An airship's control surface is turned by a lever near its root. This part carries the twist from there along the span.

- It stands between the root and tip ribs, whose inside faces are 2,572 mm apart.
- The lever's bracket, 2 mm aluminium sheet, meets it 443 mm from the root end. Ribs at 439, 1,276 and 2,026 mm will be cut to fit it.
- Its axis lies 64 mm behind the inside of the spar's web. The surface is 159 mm thick inside there.
- Torque: up to 85 N m at the bracket, taken up by air load spread evenly over the span.
- The tip may twist by no more than 3°.
- Weight at the tail must stay low.
- Needed: sixteen a year.

A closed round tube gives the most torsional stiffness for its weight. I take 50 by 1 mm in 6061-T6, sawn square to 2,572 mm so that it fills the room between the end ribs.

The outer 2,129 mm carry 85 × 2,129 / 2,572 = 70 N m at the bracket, falling to nothing at the tip. The twist is 35,000 × 2,129 / (26,000 × 92,400) = 0.031 rad, or 1.8°. Even with all 85 N m in one section the shear stress is only 23 MPa, so the metal that the bracket's weld softens is still strong enough. The tube weighs 1.1 kg.

It has no holes. The ribs are glued round it and the bracket is welded to it, so the thin wall stays whole.

The part in CadQuery (millimetres):

```python
"""Torque tube."""

import cadquery as cq

FIN_TIP = 4700
RUDDER_ROOT = 2120
TORQUE_TUBE_D = 50
TORQUE_TUBE_WALL = 1
RIB_T = 4

TIP_RIB_Z = FIN_TIP - RIB_T
TORQUE_TUBE_LENGTH = TIP_RIB_Z - RUDDER_ROOT - RIB_T

result = (
    cq.Workplane("XY")
    .circle(TORQUE_TUBE_D / 2)
    .circle(TORQUE_TUBE_D / 2 - TORQUE_TUBE_WALL)
    .extrude(TORQUE_TUBE_LENGTH)
)
```
